A cargo drone's belly has a service hatch underneath, and the joint must keep out rain and dust. Design the seal.
- Measured from the craft's vertical axis: the belly is flat to a radius of 200 mm, with a round opening of 250 mm diameter.
- The hatch is a regular octagon, 330 mm across flats, with corners of 15 mm radius. It is 2 mm ABS, and the belly 3 mm polypropylene.
- Eight metal spigots, 7 mm in diameter, stand on a 145 mm radius, one at the middle of each flat. The hatch is screwed against their ends, which leaves 2 mm between hatch and belly.
- The belly can shift 1 mm sideways round the spigots as it warms.
- Drain holes of 6 mm in the hatch, on a 118 mm radius, must stay open.
- -5 to 45 °C; the hatch is opened for service.
- 20 a year.

The metal spigots set the gap, so the seal only has to fill it. I take soft closed-cell EPDM foam, which doesn't soak up water, 4 mm thick: closed to 2 mm, it is squeezed by half at the spigots, whatever the screws' torque.

One piece runs right round the belly's opening, as a ring 10 mm wide, centred on the spigots' 145 mm radius. There are no joints to leak. The inner edge lies at least 11.5 mm outside the drain holes.

The eight spigot holes are 9 mm, which leaves 1 mm all round, so the belly can move without dragging the foam against metal. A 25 mm round about each hole leaves 8 mm of foam on every side of it.

The ring is narrow and the foam soft because the hatch is thin. A band over the whole 40 mm overlap, in 3 mm foam of common hardness, would fail between the spigots. Squeezed by a third, such foam pushes back with some 30 kPa, which over 40 mm is 1.2 N/mm. The hatch spans 111 mm from screw to screw; a 60 mm wide strip of it, held at both ends, would bow 1.2 × 111⁴ / (384 × 2,200 × 40) = 5 mm. That foam would have only 1 mm to give, so midway it would be hardly squeezed, and rain and dust could pass.

The EPDM foam must need no more than 15 kPa for a third's squeeze. Over 10 mm that is 0.15 N/mm, which bows the hatch by 0.15 × 111⁴ / (384 × 2,200 × 40) = 0.7 mm, and a like strip of the belly by 0.15 × 111⁴ / (384 × 1,300 × 135) = 0.3 mm. Midway the gap is then 3 mm, and the foam is still squeezed by about a quarter.

At 20 a year a cutting die isn't worth its price, so the gasket is laser-cut from sheet.

CAD program (build123d, mm):

```python
"""Hatch gasket."""

from build123d import *

HATCH_SCREW_R = 145
GASKET_T = 4  # soft EPDM foam, closed to 2 at the spigots
GASKET_W = 10  # a wider band would bow the hatch
SPIGOT_HOLE = 9
SPIGOT_ROUND = 25


def gasket_outline():
    """A ring through the spigot holes, with a round about each; one hole lies on +X."""
    with BuildSketch() as outline:
        Circle(HATCH_SCREW_R + GASKET_W / 2)
        Circle(HATCH_SCREW_R - GASKET_W / 2, mode=Mode.SUBTRACT)
        with PolarLocations(HATCH_SCREW_R, 8):
            Circle(SPIGOT_ROUND / 2)
            Circle(SPIGOT_HOLE / 2, mode=Mode.SUBTRACT)
    return outline.sketch


with BuildPart() as gasket:
    extrude(gasket_outline(), GASKET_T)

result = gasket.part
```
